Under a robot vacuum a removable guard keeps the brush roller in its frame. Taking the roller's middle as x = 0 and its axis as y = 0, 18 mm above the floor, the frame's flat underside lies 7.5 mm above the floor and runs from x -95.5 to 83.9. The roller is 156 mm long and 18 mm in radius, and touches the floor. Its bearing blocks start at x ±79.8 and hang loose until the guard holds them up, with their undersides at 8 mm. The frame offers four catch pads at x ±36.5, 8 mm wide, with faces at y ±22.9 and tops at 19 mm. A rubber floor blade with a 6 x 156 mm foot is glued on below, centred at y -18.2. The frame can sink 2 mm. Owners pull the guard off by hand to cut out hair, again and again. 30,000 a year.

Repeated removal by hand calls for snap hooks in a plastic that bends without cracking: an injection moulding in ABS.

The plate is 2 mm thick, so 3.5 mm remain above the floor when the frame has sunk. A chamfer of 0.8 mm runs round its lower edge. The opening is 159.6 x 30 mm; at the plate's top face the roller is 29 mm wide, so it just passes. A low rib at each end carries a bearing block.

Four hooks grip over the pads. Each is 1.3 mm thick and bends by 0.7 mm at a length of 12.2 mm, a strain of 1.5 x 1.3 x 0.7 / 12.2² = 0.9%, which is low enough for frequent use. The barbs slope both ways, so a firm pull frees them; I expect about 20 N, to be tested.

A window through the plate below each barb lets the mould reach its underside without a slide.

CAD program (FreeCAD, mm):

```python
"""Brush guard. The roller's middle lies at ROLLER_AT, not at the origin; z = 0 is the floor."""

import math
import FreeCAD as App
import Part
from FreeCAD import Vector

WALL = 2
DRAFT = 0.6  # degrees
ROLLER_AT = (11.5, 13)
ROLLER_R = 18
ROLLER_L = 156
BLOCK, BLOCK_X = 20, ROLLER_L / 2 + 1.8
BRUSH_CASE_X, BRUSH_END_X, HOUSING_R, HOUSING_Z = -84, 95.4, 22, 7.5
CLIP_X = (-25, 48)
CLIP_Z = 19
CLIP_RAMP = 0.7


def bar(a, b, width, z0, z1):
    """An upright bar with round ends, along y from a to b."""
    r = width / 2
    (x, y0), (_, y1) = a, b
    p = [Vector(x + r, y0, z0), Vector(x + r, y1, z0), Vector(x - r, y1, z0), Vector(x - r, y0, z0)]
    wire = Part.Wire([
        Part.LineSegment(p[0], p[1]).toShape(),
        Part.Arc(p[1], Vector(x, y1 + r, z0), p[2]).toShape(),
        Part.LineSegment(p[2], p[3]).toShape(),
        Part.Arc(p[3], Vector(x, y0 - r, z0), p[0]).toShape(),
    ])
    return Part.Face(wire).extrude(Vector(0, 0, z1 - z0))


def rect(x0, y0, x1, y1, r, z0, z1):
    """A plate with rounded corners."""
    box = Part.makeBox(x1 - x0, y1 - y0, z1 - z0, Vector(x0, y0, z0))
    upright = [e for e in box.Edges if abs(e.Vertexes[0].Z - e.Vertexes[1].Z) > 0.01]
    return box.makeFillet(r, upright)


def drafted(x0, y0, x1, y1, z0, z1):
    """A block whose x sides narrow by the draft from z0 to z1."""
    less = (z1 - z0) * math.tan(math.radians(DRAFT))
    wires = []
    for z, d in ((z0, 0), (z1, less)):
        points = [Vector(x0 + d, y0, z), Vector(x1 - d, y0, z), Vector(x1 - d, y1, z), Vector(x0 + d, y1, z)]
        wires.append(Part.makePolygon(points + points[:1]))
    return Part.makeLoft(wires, True, True)


def slab(corners, x0, x1):
    """The (y, z) corners extruded from x0 to x1."""
    points = [Vector(x0, y, z) for y, z in corners]
    return Part.Face(Part.makePolygon(points + points[:1])).extrude(Vector(x1 - x0, 0, 0))


CLIP_Y = HOUSING_R + 0.9  # the catch pads' faces, from the roller's axis
GUARD_Z = HOUSING_Z - WALL

x, y = ROLLER_AT
guard = rect(BRUSH_CASE_X + 0.5, y - CLIP_Y - 1.6, BRUSH_END_X, y + CLIP_Y + 1.6, 2, GUARD_Z, HOUSING_Z)
guard = guard.makeChamfer(0.8, [e for e in guard.Edges if e.CenterOfMass.z < GUARD_Z + 0.01])
guard = guard.cut(rect(x - BLOCK_X, y - 15, x + BLOCK_X, y + 15, 3, GUARD_Z, HOUSING_Z))

added = [bar((x + side * (BLOCK_X + 2.4), y - 8), (x + side * (BLOCK_X + 2.4), y + 8), 1.6, HOUSING_Z, ROLLER_R - BLOCK / 2) for side in (1, -1)]  # they carry the bearing blocks
slots = []
for cx in CLIP_X:
    for side in (1, -1):
        hook = [(0.2, HOUSING_Z), (1.5, HOUSING_Z), (1.25, CLIP_Z + 3.2), (0.3, CLIP_Z + 3.2), (-0.7, CLIP_Z + CLIP_RAMP + 0.4), (-0.7, CLIP_Z + CLIP_RAMP), (0.05, CLIP_Z - 0.15)]
        clip = slab([(y + side * (CLIP_Y + u), z) for u, z in hook], cx - 4, cx + 4)
        added.append(clip.common(drafted(cx - 3.5, -50, cx + 3.5, 80, HOUSING_Z, CLIP_Z + 4)))
        slots.append(slab([(y + side * (CLIP_Y + u), z) for u, z in ((0.22, GUARD_Z), (0.2, HOUSING_Z), (-1.5, HOUSING_Z), (-1.5, GUARD_Z))], cx - 3.8, cx + 3.8))  # lets the mould form the barb

guard = guard.multiFuse(added).removeSplitter()
for slot in slots:
    guard = guard.cut(slot)

result = guard.removeSplitter()
Part.show(result)
```
